- Two of these carry a compressor's motor on a flat steel deck and let it slide to tension the belt; 6,000 a year.
- Datum: the deck's top face. The motor's shaft must lie 120 mm above it.
- The motor has IEC 100L feet: shaft 100 mm above their underside, and holes 160 mm apart along the slide. Each rail takes one pair of M10 x 30 bolts, which pass a 10 mm foot and a 2.2 mm washer.
- The bolts screw into a loose steel bar, 190 x 20.6 x 9.5 mm, which must travel with the motor.
- Travel: 55 mm in all.
- The belt pulls the 26 kg motor along the slide with about 500 N.
- The rail is fixed to the deck for good.

The shaft heights leave 120 - 100 = 20 mm between deck and feet, and the nut bar has to slide in that space. A channel with its open side down does both jobs. It is laser cut from 3.04 mm mild steel, folded, and welded to the deck by its edges.

It is 36 mm wide. Between the bends 21.9 mm stays flat inside, so the 20.6 mm bar lies flush under the top. The bolts reach 17.8 mm below the feet: right through the bar, yet 2.2 mm short of the deck.

Two slots 11 mm wide, with end centres 55 mm apart, give the travel. They are 160 mm apart, like the motor's holes. At 248 mm the rail still covers the bar at both ends of travel, where it reaches 95 + 27.5 = 122.5 mm from the middle.

CAD program (OpenSCAD, mm):

```openscad
// Motor rail. The motor slides on two of these to tension the belt.
//
// z = 0 is the rail's top, under the motor's feet; the deck's top face lies at z = -20.

$fn = 96;

PLATE_T = 3.04;
PLATE_R = 4;
SHAFT_H = 120;
MOTOR_H = 100;
MOTOR_A = 160;
TAKE_UP = 35;
LET_OFF = 20;
SLIDE_W = 36;
SLIDE_L = 248;
SLIDE_H = SHAFT_H - MOTOR_H;

eps = 0.01;

// Rectangle standing on y = 0, with its two top corners rounded
module round_top(w, h, r) {
    hull() {
        translate([-w / 2, 0])
            square([w, h - r]);
        for (side = [-1, 1])
            translate([side * (w / 2 - r), h - r])
                circle(r);
    }
}

module inside() {
    translate([0, -eps])
        round_top(SLIDE_W - 2 * PLATE_T, SLIDE_H - PLATE_T + eps, PLATE_R);
}

module rail() {
    translate([-SLIDE_L / 2, 0, -SLIDE_H])
        rotate([90, 0, 90])
            linear_extrude(SLIDE_L)
                difference() {
                    round_top(SLIDE_W, SLIDE_H, PLATE_R + PLATE_T);
                    inside();
                }
}

module slots() {
    for (x = [-MOTOR_A / 2, MOTOR_A / 2])
        translate([x, 0, -PLATE_T - eps])
            linear_extrude(PLATE_T + 2 * eps)
                hull()
                    for (end = [-1, 1])
                        translate([end * (TAKE_UP + LET_OFF) / 2, 0])
                            circle(d = 11);
}

difference() {
    rail();
    slots();
}
```
